A hand-turned M12 x 1.75 screw closes the jaws of a door jig, and this part gives it a lasting thread in a soft aluminium jaw. The jaw has a 16 mm reamed hole, 18.5 mm long from its back face to a spring seat on the door side, and its back is flat and unbroken out to 10.4 mm from the axis; the screw pulls toward the door with 600 N and also bends the joint with 19 N m, which the part must pass into the jaw without working loose. We need 10,000 a year.

The bending load decides the shape. A thin nut behind the jaw would take the pull but let the screw tilt, so I make a sleeve that fills the hole: 18 mm long and 16.03 mm across, pressed in with 0.03 mm of grip. Over its 16.5 mm of full diameter, 19 N m presses on the aluminium with about 26 MPa.

The pull goes through a 20 mm flange, 2 mm thick, on the jaw's back, so 600 N seats the part more firmly. The pressure there is only 5 MPa, and the flange stays inside the flat. The thread runs through both flange and sleeve, 20 mm in all, and leaves a 2 mm wall backed by the jaw.

It is turned from free-cutting steel bar, tapped and zinc plated. A slim lead-in, 1.5 mm long, starts it straight in the press.

CAD program (FreeCAD, mm):

```python
"""Clamp nut. The flange bears on z = 0, the back of the jaw."""

import FreeCAD as App
import Part
from FreeCAD import Vector

NUT_GRIP = 0.03
LEAD_IN = 0.3
SCREW_D = 12
NUT_D, NUT_L, NUT_FLANGE_D, NUT_FLANGE, NUT_LEAD = 16, 18, 20, 2, 1.5  # threaded sleeve, pressed through each rear jaw

sleeve_r = (NUT_D + NUT_GRIP) / 2
flange_r = NUT_FLANGE_D / 2

profile = Part.makePolygon([
    Vector(SCREW_D / 2, 0, -NUT_FLANGE),  # M12
    Vector(flange_r - LEAD_IN, 0, -NUT_FLANGE),
    Vector(flange_r, 0, -NUT_FLANGE + LEAD_IN),
    Vector(flange_r, 0, 0),
    Vector(sleeve_r, 0, 0),
    Vector(sleeve_r, 0, NUT_L - NUT_LEAD),
    Vector(sleeve_r - LEAD_IN, 0, NUT_L),
    Vector(SCREW_D / 2, 0, NUT_L),
    Vector(SCREW_D / 2, 0, -NUT_FLANGE),
])
nut = Part.Face(profile).revolve(Vector(0, 0, 0), Vector(0, 0, 1), 360)

result = nut
Part.show(result)
```
